The body of a vacuum gripper: it joins a 42 x 60 mm perforated plate to one air port and to the robot's bracket. Datum: centre of the joint with the plate, X along the 42 mm side.
- The plate's 0.6 mm air holes spread over X -19.0 to 18.6 and Y ±27.6. All must reach the port, and the joint must hold 80 kPa of vacuum.
- The plate is 4 mm thick and has M2 threads right through it at X -11.85 and 10.65, Y -16.6, 0 and 16.6. The nearest air holes are centred 2.7 mm from these axes.
- 1.5 mm dowels project 5.6 mm from the plate at X -16.25 and 15.25, Y -13.4 and 16.6.
- Air fitting on the -Y end: M6, thread 4.5 mm long, 8 mm washer, hexagon 13.6 mm over corners.
- Flat bracket, which may run under the fitting: four M4 screws, 30 x 18 mm apart about the centre, 6 mm of full thread.
- Payload 1 kg; height at most 15 mm; 1,500 a year.

The load is small, so sealing and the fitting shape this part. It is milled from 6061-T6 bar in three set-ups: back, joint face and port end.

The body is 10 mm thick, which gives the 8 mm washer a flat face with the port axis 5 mm up. The hexagon needs 6.8 mm below that axis, so the mounting face is raised by 2 mm and clears it by 0.2 mm.

A 1 mm deep chamber gathers the air, and a 6 mm wide well leads it to the port. The shallow chamber leaves 1.4 mm of metal over the blind M4 holes. Only 2 mm lies between the outermost air hole and the edge, so a 1.3 mm groove for an O-ring of 1 mm cord runs 0.5 mm from the outside. It is 0.75 mm deep and squeezes the cord by 25 %. Its inner wall is 0.15 mm lower than the lip, which keeps the holes above it open.

Posts of 4.8 mm carry the plate at each M2 screw, about as wide as the air holes allow. Each has a recess for its own small O-ring, 2 x 0.8 mm, which is squeezed by 25 % too. Counterbores sink the screw heads below the mounting face.

The part in FreeCAD (millimetres):

```python
"""Double base: the body for a plate of two pads, each 42 x 30 mm.

The origin is 10 mm below the centre of the joint with the plate: the joint face is at Z 10, the mounting face at Z -2.
Where a size is given for 1 and for 2 pads, this body takes the one for 2.
"""

import math
import FreeCAD as App
import Part
from FreeCAD import Vector

PAD_L = 42
PAD_W = 30
CORNER = 1.5  # upright corners of the body, its mounting face and the plate
PITCH_X = 4.5
PITCH_Y = 4.1
STAGGER = 1  # between one row of the plate's air holes and the next
EDGE_BREAK = 0.15
BLEED_OFFSET = 0.2  # the plate's air holes stand this far off their grid, towards -X; the screws go half as far
DOWEL_SLIP = 1.8  # holes for the plate's 1.5 mm dowels
GROOVE_W, GROOVE_DEPTH = 1.3, 0.75
GROOVE_LIP, GROOVE_WALL = 0.5, 0.5  # outside and inside the groove
WALL_DROP = 0.15  # the inner wall is lower than the lip and leaves the outer air holes open
POST_D = 4.8  # stands in the chamber and bears the plate at each body screw
POST_RECESS_D, POST_RECESS_DEPTH = 3.9, 0.6
BASE_T = 10
BACK_CHAMFER = 0.3
LAND_H, LAND_INSET = 2, 2  # the mounting face is raised, so that a flat flange clears the fitting's hexagon at any angle
CHAMBER_DEPTH = 1
CHAMBER_CORNER = 1.1
WELL_W = 6
WELL_X = {1: 0, 2: -6}
WELL_FLOOR = 1.5
PORT_WALL = 7
PORT_Z = 5
PORT_X = {1: 0, 2: -7.5}
PORT_D, PORT_PITCH = 6, 1  # ISO metric M6 port
PORT_THREAD_DEPTH, PORT_DEPTH = 10, 11.5  # tapped and drilled
DOWEL_HOLE_DEPTH = 6.2
MOUNT_D, MOUNT_PITCH = 4, 0.7  # ISO metric M4 for the arm's bracket
MOUNT_DEPTH = 7.8  # to the tap's tip, for 6 of full thread
MOUNT_DRILL_DEPTH = 9
MOUNT_X, MOUNT_Y = 30, 18
DRILL_POINT = 140
LEAD_IN = 0.3  # at the mouths of holes
SCREW_CLEAR = 2.2
BODY_SCREW_L = 12  # ISO 4762
BODY_SCREW_ENTRY = 3.4  # into the plate
COUNTERBORE_D = 4.2
BODY_SEAT_Z = BASE_T + BODY_SCREW_ENTRY - BODY_SCREW_L
RIM = GROOVE_LIP + GROOVE_W + GROOVE_WALL  # from the outside to the chamber
POINT_SLOPE = math.tan(math.radians(90 - DRILL_POINT / 2))
GAP_Y = 1.6
DOWEL_COLUMN = 3.5
POST_COLUMN = {1: 1.5, 2: 2.5}
POST_ROWS = {1: (GAP_Y - 2 * PITCH_Y, 2 * PITCH_Y - GAP_Y), 2: (-PAD_W / 2 - GAP_Y, 0, PAD_W / 2 + GAP_Y)}
DOWELS = [(side * DOWEL_COLUMN * PITCH_X - STAGGER / 2, GAP_Y) for side in (-1, 1)]
MOUNTS = [(i * MOUNT_X / 2, j * MOUNT_Y / 2) for i in (-1, 1) for j in (-1, 1)]


def pad_centres(pads):
    return [(k - (pads - 1) / 2) * PAD_W for k in range(pads)]


def on_pads(places, pads):
    """The places of one pad, repeated for each pad of a gripper."""
    return [(x, y + centre) for centre in pad_centres(pads) for x, y in places]


def body_screws(pads):
    return [(side * POST_COLUMN[pads] * PITCH_X - (STAGGER + BLEED_OFFSET) / 2, y) for side in (-1, 1) for y in POST_ROWS[pads]]


def turned(profile):
    """A solid of revolution about Z from (radius, z) points."""
    points = [Vector(r, 0, z) for r, z in profile]
    section = Part.Face(Part.makePolygon(points + points[:1]))
    return section.revolve(Vector(0, 0, 0), Vector(0, 0, 1), 360)


def rounded_rectangle(length, width, corner):
    x, y = length / 2 - corner, width / 2 - corner
    centres = [(x, y), (-x, y), (-x, -y), (x, -y)]
    arcs = [Part.makeCircle(corner, Vector(cx, cy, 0), Vector(0, 0, 1), 90 * k, 90 * (k + 1)) for k, (cx, cy) in enumerate(centres)]
    edges = []
    for k in range(4):
        edges.append(Part.makeLine(arcs[k - 1].Vertexes[-1].Point, arcs[k].Vertexes[0].Point))
        edges.append(arcs[k])
    return Part.Face(Part.Wire(edges))


def rim_outline(pads, inset):
    """A line round the chamber, this far inside the base's outline."""
    return rounded_rectangle(PAD_L - 2 * inset, pads * PAD_W - 2 * inset, CHAMBER_CORNER + RIM - inset)


def land_outline(pads):
    return rounded_rectangle(PAD_L - 2 * LAND_INSET, pads * PAD_W - 2 * LAND_INSET, CORNER)


def tapped_hole(diameter, pitch, tapped, drilled):
    core_r = (diameter - pitch) / 2
    return turned([(0, 0), (diameter / 2 + LEAD_IN, 0), (diameter / 2, LEAD_IN), (diameter / 2, tapped), (core_r, tapped), (core_r, drilled), (0, drilled + core_r * POINT_SLOPE)])


def chamfer_at(solid, z, size):
    """Chamfer all the edges that lie at this height."""
    return solid.makeChamfer(size, [e for e in solid.Edges if abs(e.CenterOfMass.z - z) < 1e-4])


pads = 2

width = pads * PAD_W
mount, port = tapped_hole(MOUNT_D, MOUNT_PITCH, MOUNT_DEPTH, MOUNT_DRILL_DEPTH), tapped_hole(PORT_D, PORT_PITCH, PORT_THREAD_DEPTH, PORT_DEPTH)
floor, dowel_foot = BASE_T - CHAMBER_DEPTH, BASE_T - DOWEL_HOLE_DEPTH
dowel_hole = turned([(0, dowel_foot - DOWEL_SLIP / 2 * POINT_SLOPE), (DOWEL_SLIP / 2, dowel_foot), (DOWEL_SLIP / 2, floor - LEAD_IN), (DOWEL_SLIP / 2 + LEAD_IN, floor), (0, floor)])
lip, groove, chamber = (rim_outline(pads, inset) for inset in (GROOVE_LIP, GROOVE_LIP + GROOVE_W, RIM))

body = rounded_rectangle(PAD_L, width, CORNER).extrude(Vector(0, 0, BASE_T))
body = chamfer_at(body, 0, BACK_CHAMFER)
body = chamfer_at(body, BASE_T, EDGE_BREAK)
land = land_outline(pads).translated(Vector(0, 0, -LAND_H)).extrude(Vector(0, 0, LAND_H))
land = chamfer_at(land, -LAND_H, BACK_CHAMFER)
body = body.fuse(land).removeSplitter()

for outline, depth in ((lip, WALL_DROP), (lip.cut(groove), GROOVE_DEPTH), (chamber, CHAMBER_DEPTH)):
    pocket = outline.translated(Vector(0, 0, BASE_T - depth)).extrude(Vector(0, 0, depth))
    body = body.cut(pocket).removeSplitter()

for x, y in body_screws(pads):
    body = body.fuse(Part.makeCylinder(POST_D / 2, CHAMBER_DEPTH, Vector(x, y, floor)))
    body = body.cut(Part.makeCylinder(POST_RECESS_D / 2, POST_RECESS_DEPTH, Vector(x, y, BASE_T - POST_RECESS_DEPTH)))
body = body.removeSplitter()

well_x, well_r = WELL_X[pads], WELL_W / 2
well_y = width / 2 - PORT_WALL - well_r  # centres of the well's round ends
a = Vector(well_x + well_r, -well_y, WELL_FLOOR)
b = Vector(well_x + well_r, well_y, WELL_FLOOR)
c = Vector(well_x - well_r, well_y, WELL_FLOOR)
d = Vector(well_x - well_r, -well_y, WELL_FLOOR)
slot = Part.Wire([
    Part.LineSegment(a, b).toShape(),
    Part.Arc(b, Vector(well_x, well_y + well_r, WELL_FLOOR), c).toShape(),
    Part.LineSegment(c, d).toShape(),
    Part.Arc(d, Vector(well_x, -well_y - well_r, WELL_FLOOR), a).toShape(),
])
body = body.cut(Part.Face(slot).extrude(Vector(0, 0, BASE_T)))

port.Placement = App.Placement(Vector(PORT_X[pads], -width / 2, PORT_Z), App.Rotation(Vector(1, 0, 0), -90))
body = body.cut(port)

for x, y in body_screws(pads):
    body = body.cut(Part.makeCylinder(SCREW_CLEAR / 2, LAND_H + BASE_T, Vector(x, y, -LAND_H)))
    body = body.cut(Part.makeCylinder(COUNTERBORE_D / 2, LAND_H + BODY_SEAT_Z, Vector(x, y, -LAND_H)))
for x, y in MOUNTS:
    body = body.cut(mount.translated(Vector(x, y, -LAND_H)))
for x, y in on_pads(DOWELS, pads):
    body = body.cut(dowel_hole.translated(Vector(x, y, 0)))

result = body.removeSplitter()
Part.show(result)
```
